Turning this nut sets the release torque of an overload clutch, by squeezing ten springs through 7 mm of travel. Heights are from the indexer's face: the hub has an M145 x 2 inside thread from 45 to 64 mm and a flat end at 64 mm, out to about 175 mm diameter; the springs, 30 mm across, 45 mm long when free and 15 mm in the bore, stand at 44.5 mm on a 218 mm circle, and must be squeezed 2.5 mm at the lowest setting and 9.5 mm at the highest, where the nut must come to a stop. Below it a ring, 178 mm in the bore and with its top at 64 mm, holds the springs, is free to turn with them and the nut, and rises 5.5 mm on release, and the springs then push with 6.75 kN. It must leave a 115 mm passage, stay under 100 mm and inside 270 mm diameter, turn with a hand tool from above and hold its setting. It works indoors, and 200 are made a year.

No balls run on the nut, so plain C45 will do, turned from a ring, drilled, tapped and phosphated.

A 13 mm plate, 256 mm across, carries the springs in seats 31 mm wide and 10 mm deep. A threaded sleeve goes down into the hub, with a 130 mm bore for the passage. At the lowest setting, when the nut's top is at 90 mm, about 7 mm of full thread still overlap.

A 176 mm collar, 6 mm high, lands on the hub's end after 7 mm of travel. The plate is then at 70 mm, and the ring can still rise its 5.5 mm. A 4 mm undercut lets the thread run out before the collar.

Four M10 holes on a 158 mm circle go through plate and collar. Set screws in them bear on the hub's end and jam the thread. A pin spanner can take the ten 15 mm holes over the springs.

The model, in build123d:

```python
"""Adjusting nut."""

import math
from build123d import *

EDGE = 1
BREAK = 0.5
HUB_H = 64
THREAD_D = 145
NUT_D, NUT_BORE, NUT_T, NUT_H = 256, 130, 13, 35
NUT_HIGH, NUT_TRAVEL, SETTING = 90, 7, 2  # so set, it holds to 520 N m and lets go there
NUT_TOP = NUT_HIGH - SETTING
NUT_Z, SLEEVE_Z = NUT_TOP - NUT_T, NUT_TOP - NUT_H
COLLAR_D, COLLAR_Z = 176, HUB_H + NUT_TRAVEL - SETTING
UNDERCUT_D, UNDERCUT_W, THREAD_LEAD = 142, 4, 1.5
SPRING_CIRCLE, SPRINGS, SPRING_ANGLE, SIGHT_HOLE = 218, 10, 80.5, 15
SEAT_D, NUT_SEAT_H = 31, 10
LOCK_CIRCLE, LOCKS, LOCK_ANGLE = 158, 4, SPRING_ANGLE + 18
LOCK_D = 10
SPRING_PLACES = PolarLocations(SPRING_CIRCLE / 2, SPRINGS, SPRING_ANGLE).locations
LOCK_PLACES = PolarLocations(LOCK_CIRCLE / 2, LOCKS, LOCK_ANGLE).locations
UP = (Align.CENTER, Align.CENTER, Align.MIN)


def at(z, places):
    return [Pos(Z=z) * place for place in places]


def band(inner_d, outer_d, low, high, mode=Mode.ADD):
    """A plain ring in a half section: x is the radius, y the height."""
    with BuildSketch(mode=Mode.PRIVATE) as ring:
        with Locations((inner_d / 2, low)):
            Rectangle((outer_d - inner_d) / 2, high - low, align=Align.MIN)
    add(ring.sketch, mode=mode)


def corners(*spots):
    """The corners of a half section at (diameter, height)."""
    return [vertices().sort_by_distance((d / 2, z))[0] for d, z in spots]


def hole_edges(d, z):
    """The round edges of diameter d at the height z."""
    return edges().filter_by(GeomType.CIRCLE).filter_by(lambda e: math.isclose(e.radius, d / 2) and math.isclose(e.arc_center.Z, z))


with BuildPart() as nut:
    with BuildSketch(Plane.XZ):
        band(NUT_BORE, NUT_D, NUT_Z, NUT_TOP)
        band(NUT_BORE, COLLAR_D, COLLAR_Z, NUT_Z)
        band(NUT_BORE, THREAD_D, SLEEVE_Z, COLLAR_Z)
        band(UNDERCUT_D, NUT_D, COLLAR_Z - UNDERCUT_W, COLLAR_Z, Mode.SUBTRACT)
        chamfer(corners((THREAD_D, SLEEVE_Z)), THREAD_LEAD)
        chamfer(corners((NUT_D, NUT_TOP), (NUT_BORE, SLEEVE_Z)), EDGE)
        chamfer(corners((NUT_D, NUT_Z), (COLLAR_D, COLLAR_Z), (NUT_BORE, NUT_TOP)), BREAK)
    revolve(axis=Axis.Z)
    with Locations(at(NUT_Z, SPRING_PLACES)):
        Cylinder(SEAT_D / 2, NUT_SEAT_H, align=UP, mode=Mode.SUBTRACT)
        Hole(SIGHT_HOLE / 2)
    chamfer(hole_edges(SEAT_D, NUT_Z), EDGE)
    with Locations(at(NUT_TOP, LOCK_PLACES)):
        Hole(LOCK_D / 2)

result = nut.part
```
